- Holds two shafts at right angles, joined by mitre gears, in the input of a welding positioner. Datum: the point where the axes cross.
- Each shaft, one forward and one downward, has a bearing pair 55 mm outside, from 37 to 63 mm. The gears are 48.5 mm across and go in already fitted to their shafts.
- Forward: a cover face at 61 mm, with a 70 mm register and M8 threads at ±48 × ±24 mm.
- Downward: an 84 mm square adapter at 84 mm, with a 55 mm spigot 4 mm long and M8 screws at ±33 × ±33 mm. A 55 × 8 mm seal sits from 68 to 76 mm.
- A boss on the cover comes within 57 mm above the forward axis.
- Peak torque 45 N m, 2.3 kN at the teeth.
- Grease-filled, in weld dust. 200 a year.

A closed elbow with two bored legs is a natural cored casting. Grey iron is parted on the plane of both axes, so both flanges and the barrel draw freely, and one sand core forms the inside.

Both legs get the same bore: 55 mm to a shoulder at 37 mm, with a circlip groove at 63 mm. One set of tools cuts both. The throat behind the shoulder is 50 mm, so a 48.5 mm gear passes through it and each shaft goes in complete.

The downward bore runs on to the end face, where it also takes the seal and the adapter's spigot. The neck's wall is 9.5 mm.

Forward, a 9 mm long spigot enters the cover, and an O-ring groove in the face seals the joint. That flange is 14 mm thick and reaches 43 mm up, clear of the boss. A plug in the back wall is for grease.

CAD program (CadQuery, mm):

```python
"""Bevel box."""

from math import radians, tan
import cadquery as cq

CLEARANCE = {5: 5.5, 6: 6.6, 8: 9, 10: 11, 12: 14, 20: 22}
PILOT_PLAY = 0.06  # off the spigot of each register
DRAFT = tan(radians(1))
PLUG_D = 10
CLIP_GROOVE = {1: 1.1, 1.5: 1.6, 1.75: 1.85, 2: 2.15}  # DIN 471 and 472: width for each thickness
PAD_Z, PAD_HALF_WIDTH, PAD_HALF_HEIGHT = 137, 58, 43
APEX_Z = 198
BARREL_R, BARREL_END, CAP_R, CAP_END, NECK_R = 43, 33, 36, 40, 37
BOX_FACE, BOX_FLANGE_T = APEX_Z - PAD_Z, 14
BOX_SPIGOT_D, BOX_SPIGOT_END = 70, 70
BOX_SCREWS = [(x, y) for x in (-48, 48) for y in (-24, 24)]
BOX_SPOT_D = 15
BOX_RING, BOX_GROOVE_WIDTH, BOX_GROOVE_DEPTH = (74, 2), 2.8, 1.5
NECK_FLANGE, NECK_FACE = 70, 84
BOX_THROAT_D = 50
MITRE_BACK = 36
SHIM = (30.1, 42, 1)  # picked at assembly to set the backlash
SHAFT_BEARING, BOX_CLIP = (30, 55, 13), (49, 58, 2)
SHAFT_BEARING_AT = MITRE_BACK + SHIM[2]
COLLAR_AT = SHAFT_BEARING_AT + 2 * SHAFT_BEARING[2]
ADAPTER_SIZE = 84
ADAPTER_CORNER = 6
ADAPTER_SCREWS = [(x, y) for x in (-33, 33) for y in (-33, 33)]

DOWNWARD = cq.Plane(origin=(0, 0, 0), xDir=(1, 0, 0), normal=(0, -1, 0))  # in the bevel box: along the input shaft
FORWARD = cq.Plane(origin=(0, 0, 0), xDir=(1, 0, 0), normal=(0, 0, -1))  # along the pinion shaft


def edge_on(leg):
    """The plane with x across a leg and y along it."""
    return cq.Plane(origin=(0, 0, 0), xDir=(1, 0, 0), normal=cq.Vector(1, 0, 0).cross(leg.zDir))


def drill(points, d, start, end, leg):
    return cq.Workplane(leg).workplane(offset=start).pushPoints(points).circle(d / 2).extrude(end - start)


def bevel_box_core():
    """The sand core."""
    core = cq.Workplane("XY").sphere(29).rotate((0, 0, 0), (0, 0, 1), 90)
    for leg in (FORWARD, DOWNWARD):
        core = core.union(cq.Workplane(leg).circle(27.5).extrude(SHAFT_BEARING_AT - 5))
    return core


def drafted_flange(leg, w, h, corner, near, far):
    lean = w * DRAFT
    corners = [(w, h - lean), (0, h), (-w, h - lean), (-w, lean - h), (0, -h), (w, lean - h)]
    plate = cq.Sketch().polygon([*corners, corners[0]]).vertices(">X or <X").fillet(corner)
    side = [(-w - 1, near), (0, near - lean), (w + 1, near), (w + 1, far), (-w - 1, far)]
    return (
        cq.Workplane(leg)
        .workplane(offset=near - 2)
        .placeSketch(plate)
        .extrude(far - near + 4)
        .intersect(cq.Workplane(edge_on(leg)).polyline(side).close().extrude(h + 1, both=True))
    )


def bevel_box_body():
    """Parted on the plane of both axes."""
    spigot, cap = (BOX_SPIGOT_D - PILOT_PLAY) / 2, CAP_END + 2.5
    barrel = (
        cq.Workplane("XZ")
        .polyline([
            (0, -BOX_SPIGOT_END),
            (spigot - 0.5, -BOX_SPIGOT_END),
            (spigot, 0.5 - BOX_SPIGOT_END),
            (spigot, -BOX_FACE),
            (BARREL_R - 3, -BOX_FACE),
            (BARREL_R - 3, BOX_FLANGE_T - BOX_FACE),
            (BARREL_R, BOX_FLANGE_T + 8 - BOX_FACE),
            (BARREL_R, BARREL_END),
            (CAP_R - 2, cap),
            (0, cap),
        ])
        .close()
        .revolve(360, (0, 0, 0), (0, 1, 0))
        .edges(cq.selectors.NearestToPointSelector((0, 0, BARREL_END)))
        .fillet(4)
        .cut(cq.Workplane("XY").workplane(offset=CAP_END).circle(BARREL_R).extrude(5))
    )
    neck = (
        cq.Workplane(edge_on(DOWNWARD))
        .polyline([
            (0, 0),
            (NECK_R, 0),
            (NECK_R, NECK_FLANGE - 3),
            (NECK_R + 2, NECK_FLANGE),
            (NECK_R + 2, NECK_FLANGE + 3),
            (0, NECK_FLANGE + 3),
        ])
        .close()
        .revolve(360, (0, 0, 0), (0, 1, 0))
    )
    pad = drafted_flange(FORWARD, PAD_HALF_WIDTH, PAD_HALF_HEIGHT, 22, BOX_FACE - BOX_FLANGE_T - 1, BOX_FACE)
    adapter = drafted_flange(DOWNWARD, ADAPTER_SIZE / 2, ADAPTER_SIZE / 2, ADAPTER_CORNER, NECK_FLANGE, NECK_FACE)
    return barrel.union(neck).union(pad).union(adapter)


def box_bore(leg, end):
    throat, bearing = BOX_THROAT_D / 2, SHAFT_BEARING[1] / 2
    return (
        cq.Workplane(edge_on(leg))
        .polyline([
            (0, 20),
            (throat, 20),
            (throat, SHAFT_BEARING_AT),
            (bearing, SHAFT_BEARING_AT),
            (bearing, end - 0.5),
            (bearing + 0.5, end),
            (0, end),
        ])
        .close()
        .revolve(360, (0, 0, 0), (0, 1, 0))
    )


def ring_groove(ring, width, z, depth):
    middle = ring[0] + ring[1]
    return (
        cq.Workplane(FORWARD)
        .workplane(offset=z - depth)
        .circle((middle + width) / 2)
        .circle((middle - width) / 2)
        .extrude(depth)
    )


box = bevel_box_body().cut(bevel_box_core())
for leg, end in ((FORWARD, BOX_SPIGOT_END), (DOWNWARD, NECK_FACE)):
    box = box.cut(box_bore(leg, end))
    box = box.cut(drill([(0, 0)], BOX_CLIP[1], COLLAR_AT, COLLAR_AT + CLIP_GROOVE[BOX_CLIP[2]], leg))

result = (
    box
    .cut(ring_groove(BOX_RING, BOX_GROOVE_WIDTH, BOX_FACE, BOX_GROOVE_DEPTH))
    .cut(drill(BOX_SCREWS, CLEARANCE[8], BOX_FACE - BOX_FLANGE_T, BOX_FACE, FORWARD))
    .cut(drill(BOX_SCREWS, BOX_SPOT_D, BOX_FACE - BOX_FLANGE_T - 4, BOX_FACE - BOX_FLANGE_T, FORWARD))
    .cut(drill(ADAPTER_SCREWS, 8, NECK_FLANGE - 1, NECK_FACE, DOWNWARD))
    .cut(drill([(0, 0)], PLUG_D, 20, CAP_END, cq.Plane.XY()))
)
```
